Problem: a chromed guide rod is fixed at the foot of a welded tower, and its top needs sideways support. The tower's length varies by a millimetre or so after welding, so the rod must not be clamped between the two ends.

Datum is the rod's top face. The rod is 31.75 mm in diameter and has an M12 thread, 24 mm deep, in that face. A steel plate lies from 3 to 12.5 mm above it, with a 20 mm hole in line with the rod. Design the piece that links rod and plate.

It takes up to 3.2 kN sideways, with the tower laid flat under full load, and hardly moves once assembled. The machine works outdoors. Each has two such rods, so we need 300 a year.

The rod needs a spigot that fits the plate's hole and stays free lengthwise. A plain sleeve under an M12 bolt gives that, and the rod itself stays a simple bar.

The outside is 19.9 mm, so it slides in the 20 mm hole with 0.1 mm of play. The length is 14 mm. The sleeve passes the plate and stands about 1.5 mm above it, so the bolt clamps the sleeve and never the plate. With the 3 mm gap below, the tower may come out longer or shorter by more than a millimetre.

The bore is 12.3 mm, which centres the bolt closely. The bolt's preload sets the material: about 40 kN on the sleeve's 192 mm² is 208 MPa, but the bolt head bears only from the bore's chamfer, 12.9 mm, out to 16.6 mm. That is 86 mm² and about 465 MPa, which C45 stands: it bears some 630 MPa under a bolt head. The sideways load is small beside that and bends the sleeve with about 40 MPa.

It is turned from bar, with 0.3 mm chamfers, and zinc-plated.

The part in CadQuery (millimetres):

```python
"""Rod sleeve."""

import cadquery as cq

ROD_SLEEVE = 14
ROD_SLEEVE_HOLE = 20

result = (
    cq.Workplane("XY")
    .circle((ROD_SLEEVE_HOLE - 0.1) / 2)
    .circle(12.3 / 2)
    .extrude(ROD_SLEEVE)
    .edges("%CIRCLE")
    .chamfer(0.3)
)
```
